A spectacle clip needs a spring that shuts its lever: about 30 N mm at rest, after some 12° of wind are lost to play and flex, and no more than 70 N mm when the lever has turned a further 24°. It sits on a 2 mm pin on the lever's pivot, between cheeks at x ±3.85; in mm from the pivot's centre it bears down on a fixed shelf about 1.8 below and 3.5 in front, through slots 1.1 wide at x ±3.45, and pushes up in the middle under a thumb tab that slopes 31° up to the front. Expect 5,000 openings, indoor air and damp fingers, and 100,000 springs a year.

The torque has to come from a space 7.7 mm wide, so this is a double torsion spring: two coils joined by a loop under the tab, with a tail from each on the shelf. The pull is then even on both sides.

Wire of 0.6 mm in 4.4 turns a coil, on a 3 mm mean diameter, gives about 1 N mm a degree. Fitted with 42° of wind, it leaves 30 N mm after the losses and reaches about 55 at full opening, or 65 if no wind were lost. At that worst, each coil sees 32.5 / 0.0212 mm³ = 1,530 MPa, which calls for music wire; life is to be tested. Black zinc plating guards it against damp, and baking drives out the hydrogen.

The coils are 2.4 mm inside. Winding shrinks them by about 0.1 mm, so they stay clear of the pin. A pitch of 0.62 mm keeps the turns just apart.

The model, in FreeCAD:

```python
"""Clamp spring, drawn as fitted. Free, its loop stands 42 degrees further up, and each coil has so much less turn."""

import math

import FreeCAD as App
import Part
from FreeCAD import Vector

TAB_SLOPE = 31
SPRING_D, COIL_R, COIL_PITCH, COIL_TURNS, COIL_X = 0.6, 1.5, 0.62, 4, 3.45
TAIL_LENGTH, TAIL_DROP, LOOP_LENGTH, LOOP_RISE = 3.5, 1, 2.9, 11
COIL_ANGLE = 360 * COIL_TURNS + 180 - TAB_SLOPE - LOOP_RISE - TAIL_DROP


def other_side(p):
    return Vector(-p.x, p.y, p.z)


def direction(angle):
    """-Y, turned about X."""
    a = math.radians(angle)
    return Vector(0, -math.cos(a), -math.sin(a))


tail, loop = direction(TAIL_DROP), direction(-TAB_SLOPE - LOOP_RISE)


def spring_path():
    """About the pivot: tail, coil, loop, coil, tail."""
    x_dir, normal = direction(TAIL_DROP + 90), Vector(1, 0, 0)
    coil_plane = App.Placement(
        Vector(-COIL_X, 0, 0), App.Rotation(x_dir, normal.cross(x_dir), normal, "ZXY")
    )
    helix = Part.makeHelix(COIL_PITCH, COIL_PITCH * COIL_ANGLE / 360, COIL_R)
    curve = helix.Edges[0].Curve
    curve.transform(coil_plane.toMatrix())
    coil = curve.toShape()

    coil_start, coil_end = coil.valueAt(coil.FirstParameter), coil.valueAt(coil.LastParameter)
    tail_end = coil_start + tail * TAIL_LENGTH
    leg_end = coil_end + loop * LOOP_LENGTH
    loop_top = Vector(0, leg_end.y, leg_end.z) + loop * abs(leg_end.x)

    return Part.Wire(
        [
            Part.LineSegment(tail_end, coil_start).toShape(),
            coil,
            Part.LineSegment(coil_end, leg_end).toShape(),
            Part.Arc(leg_end, loop_top, other_side(leg_end)).toShape(),
            Part.LineSegment(other_side(leg_end), other_side(coil_end)).toShape(),
            coil.mirror(Vector(0, 0, 0), Vector(1, 0, 0)),
            Part.LineSegment(other_side(coil_start), other_side(tail_end)).toShape(),
        ]
    )


path = spring_path()
d = SPRING_D
start = path.Edges[0].valueAt(path.Edges[0].FirstParameter)

profile = Part.Wire([Part.Circle(start, tail * -1, d / 2).toShape()])
result = path.makePipeShell([profile], True, False, 0)
Part.show(result)
```
